This is the side guard of a rotary mower deck. It closes the gap between deck and grass, left and right.

The datum is the deck's underside at the front end of its straight side edge; x runs rearward.

- The deck's side edge is 268 mm from the middle and runs straight from x 0 to 588. There the deck folds down as a tail, with a 4 mm inner bend radius.
- The blades sweep a 500 mm circle centred at x 255. Their edge is 84 mm below the datum.
- The guard must reach at least 3 mm below that edge (ISO 5395).
- The machine's frame passes 6 mm outside the deck's edge.
- Thrown stones strike the inside; the outside meets turf and tufts at up to 4 km/h.
- 2,400 a year, both sides together.

A flat guard hanging from the deck's edge fits the narrow space, so it is cut by laser from 3 mm S235 and welded on. Its outer face lines up with the deck's edge. The inner face is then at 265 mm, 15 mm from the blade circle.

It is 88 mm deep, which puts its foot 4 mm below the cutting edge where the standard asks 3. It is 592 mm long and closes against the tail. The upper rear corner has a 4 mm radius, so it nests in the tail's bend and leaves no gap to fill with weld.

The lower front corner is a large arc of 84 mm radius. A square corner would dig into a rise in the ground, while the arc rides up over it. The front 71 mm therefore misses the 3 mm; the blades stay 95 mm inside there, to be tested. The lower rear corner is rounded to 6 mm.

The part in CadQuery (millimetres):

```python
"""Skirt."""

import cadquery as cq

CUT_Z = 108
DECK_T = 4
DECK_Z = 192
DECK_FRONT = 140
DECK_REAR = 736
GUARD_FOOT = CUT_Z - 4  # skirts and tail reach below the cutting edge; ISO 5395 asks 3
SKIRT_T = 3

length, height = DECK_REAR - DECK_T - DECK_FRONT, DECK_Z - GUARD_FOOT

skirt = (
    cq.Workplane("XY")
    .box(length, height, SKIRT_T, centered=False)
    .translate((0, -height, 0))
    .edges("|Z and <X and <Y")
    .fillet(height - 4)
    .edges("|Z and >X and <Y")
    .fillet(6)
    .edges("|Z and >X and >Y")
    .fillet(DECK_T)
)

result = skirt
```
